Behind a robot's upper arm, five cables and an air hose come up from below, turn through a right angle and enter a hollow shaft that leads to the wrist. They need a cover. Measure from the flat rear face of the gear case and from the shaft's axis.

- Four M6 threads, 14 mm deep, lie in that face on a 232 mm circle, at 45 degrees to the vertical. Screws are 50 mm long.
- The shaft's end is 100 mm across, stands 2 mm proud and turns 300 degrees each way.
- The lines need a free room at least 190 mm wide and 65 mm deep.
- They enter at the bottom through a rubber bush, which lies 105 to 121 mm from the axis. It is made for an opening 60 mm wide and 32 mm high from the face, and is 0.3 mm larger at its sides and top. The cover must hold this bush.
- It must survive knocks, dust and weld spatter.

Yearly need: 1,500.

The lines need a wide, smooth room, and the bush needs a thick wall round it. An aluminium sand casting (A356) gives both in one piece; only its joint face, faced on the lathe, and four holes are machined.

The room is 198 mm across and 73 mm deep, with a 24 mm corner radius so that no cable rubs on an edge. The dome round it has walls of about 7 to 8 mm against knocks.

At the foot, a ring of about 256 mm outside diameter and 40 mm height takes the screws on their 232 mm circle. Its height follows from the bush: the notch is 32 mm high, and the ring closes over it with 8 mm of metal. The ring also gives the bush a seat along its whole 16 mm. Plain walls wouldn't hold the bush there: they squeeze the rubber by only 0.3 mm at its sides and top, less than the scatter of a sand casting, so a pull on the lines could draw the bush out. So the notch has a cast lip, 3 mm high, along its sides and roof at both ends of the bush, nearer than 105 mm and farther than 121 mm from the axis; this leaves an opening of 54 by 29 mm. The bush slides in between the lips from the joint face. The 50 mm screws pass through the ring's 40 mm and reach 10 mm into the gear case.

The model, in OpenSCAD:

```openscad
// Cable cap, measured from the middle of the robot's elbow: the gear case's rear face lies at y = 276, and the shaft's axis runs along y at z = 225.

$fn = 144;
eps = 1;

ELBOW_OFFSET = 225;
STOCK = 3;  // left on cast faces that are machined
DRAFT = 1.5;
FILLET = 10;
CLEAR_M6 = 6.6;

COVER_TOP = 276;
CABLE_CAP = 128;
CABLE_CAP_DOME = 107;
CABLE_CAP_CIRCLE = 232;
CABLE_CAP_TOP = 356;
CABLE_CAP_WALL = 7;
CABLE_NOTCH = [60, 32];
CABLE_CAP_GRIP = 40;
CABLE_BUSH_Z = [104, 120];  // the ends of the rubber bush
CABLE_LIP = 3;  // the height of the lips that hold it between them

function lean(height) = height * tan(DRAFT);

function unit(v) = v / norm(v);

// The arc that rounds corner p between its neighbours a and b.
function arc(a, p, b, r, steps = 16) =
    let (
        u = unit(a - p),
        v = unit(b - p),
        half = acos(u * v) / 2,
        centre = p + unit(u + v) * r / sin(half),
        from = p + u * r / tan(half) - centre,
        start = atan2(from.y, from.x),
        sweep = sign(u.y * v.x - u.x * v.y) * (180 - 2 * half)
    )
    [for (k = [0 : steps]) centre + r * [cos(start + sweep * k / steps), sin(start + sweep * k / steps)]];

// A face from its corners, [u, v, radius].
module outline(corners) {
    n = len(corners);
    xy = [for (c = corners) [c[0], c[1]]];
    polygon([
        for (i = [0 : n - 1])
            each corners[i][2] > 0
                ? arc(xy[(i + n - 1) % n], xy[i], xy[(i + 1) % n], corners[i][2])
                : [xy[i]]
    ]);
}

// Places a solid round the shaft's axis, with its z along y.
module on_axis() {
    translate([0, 0, ELBOW_OFFSET]) rotate([-90, 0, 0]) children();
}

module cable_cap_body() {
    rim = COVER_TOP - STOCK;
    band = COVER_TOP + CABLE_CAP_GRIP;
    outline([
        [0, COVER_TOP, 0],
        [CABLE_CAP - lean(COVER_TOP - rim), COVER_TOP, 0],  // joint face
        [CABLE_CAP - lean(band - rim), band, 4],
        [CABLE_CAP_DOME, band, 3],
        [CABLE_CAP_DOME - lean(CABLE_CAP_TOP - band), CABLE_CAP_TOP, 30],
        [0, CABLE_CAP_TOP, 0]
    ]);
}

module cable_cap_room() {
    inside = CABLE_CAP_DOME - CABLE_CAP_WALL - 1;
    outline([
        [-eps, COVER_TOP - 2 * STOCK, 0],
        [inside, COVER_TOP - 2 * STOCK, 0],
        [inside, CABLE_CAP_TOP - CABLE_CAP_WALL, 24],
        [-eps, CABLE_CAP_TOP - CABLE_CAP_WALL, 0]
    ]);
}

module notch(lip, ends) {
    side = CABLE_NOTCH[0] / 2 - lip;
    top = COVER_TOP + CABLE_NOTCH[1] - lip;
    translate([0, 0, ends[0]])
        linear_extrude(height = ends[1] - ends[0])
            outline([
                [side, COVER_TOP - 2 * STOCK, 0],
                [side, top, FILLET - lip],
                [-side, top, FILLET - lip],
                [-side, COVER_TOP - 2 * STOCK, 0]
            ]);
}

module screw_holes() {
    for (k = [0 : 3])
        rotate([0, 0, 45 + 90 * k])
            translate([CABLE_CAP_CIRCLE / 2, 0, COVER_TOP - eps])
                cylinder(d = CLEAR_M6, h = CABLE_CAP_GRIP + 2 * eps, $fn = 48);
}

module cable_cap() {
    difference() {
        on_axis()
            rotate_extrude()
                difference() {
                    cable_cap_body();
                    cable_cap_room();
                }
        // the way for the lines, and the bush's seat
        notch(CABLE_LIP, [ELBOW_OFFSET - CABLE_CAP - STOCK, ELBOW_OFFSET]);
        notch(0, CABLE_BUSH_Z);
        on_axis() screw_holes();
    }
}

cable_cap();
```
